This small part goes on the tip of a clamp screw after assembly, so that the screw cannot drop out of a ceiling speaker. Take the floor of the plastic cup it runs in as datum. The cup has a 9.5 mm bore, 5 mm deep, and a 5.3 mm hole in its floor for the screw. The screw is M5 x 0.8, thread-forming, and its tip stands 7.0 mm above the floor. The part must turn with the screw, leave 0.8 mm of end play without any gauge, and be fitted from the open end above. When the screw is backed off, the part is pressed on the floor with up to 200 N. Dry indoor void; 80,000 a year.

End play without a gauge means that the part must find its own depth. I make it a closed cap nut with a pilot 6.2 mm deep. Screwed home, it bottoms on the screw's tip, and its mouth is then 7.0 − 6.2 = 0.8 mm off the floor.

It is moulded in glass-filled nylon, 9 mm across, which leaves 0.25 mm a side in the cup. The 4.45 mm pilot lets the screw form its own thread, and a lead-in starts it straight. At 200 N the mouth presses the floor on about 40 mm², or 5 MPa.

The closed end is 2.5 mm thick and carries a screwdriver slot 1.5 mm deep. Epoxy in the thread keeps the part on the screw. That bond is the weak point: backing off hard tries to unscrew it.

The part in FreeCAD (millimetres):

```python
"""Screw retainer. A slotted cap nut, glued and screwed home on the screw's tip, which sets the end play; z = 0 is its mouth."""

import math
import FreeCAD as App
import Part
from FreeCAD import Vector

DEEP_DRAFT = 0.6
SEAT_Z = 8
CLAMP_SCREW_L = 65
CLAMP_PILOT = 4.45
LEAD_IN = 0.5
DOG_Z = 53
BARREL_L = 11.5
CUP_FLOOR = 1.5
RETAINER_D, RETAINER_TOP = 9, 75.5
RETAINER_SLOT, END_PLAY = (1.2, 6.5, 1.5), 0.8
CUP_Z = DOG_Z + BARREL_L
RETAINER_Z = CUP_Z + CUP_FLOOR + END_PLAY


def tan(degrees):
    return math.tan(math.radians(degrees))


def drafted(d, length):
    """A boss or core pin, d across at z = 0."""
    top_r = d / 2 - length * tan(DEEP_DRAFT)
    return Part.makeCone(d / 2, top_r, length)


def pilot(depth):
    """The hole in which a clamp screw forms its own thread, with a lead-in at z = 0."""
    r = CLAMP_PILOT / 2
    lead_in = Part.makeCone(r + LEAD_IN, r, LEAD_IN)
    bore = Part.makeCylinder(r, depth - LEAD_IN, Vector(0, 0, LEAD_IN))
    return lead_in.fuse(bore)


height = RETAINER_TOP - RETAINER_Z
slot_w, slot_l, slot_depth = RETAINER_SLOT
slot = Part.makeBox(
    slot_w, slot_l, slot_depth, Vector(-slot_w / 2, -slot_l / 2, height - slot_depth)
)

body = drafted(RETAINER_D, height)
top_edge = max(body.Edges, key=lambda e: e.CenterOfMass.z)
body = body.makeFillet(0.6, [top_edge])

result = body.cut(pilot(SEAT_Z + CLAMP_SCREW_L - RETAINER_Z)).cut(slot)
Part.show(result)
```
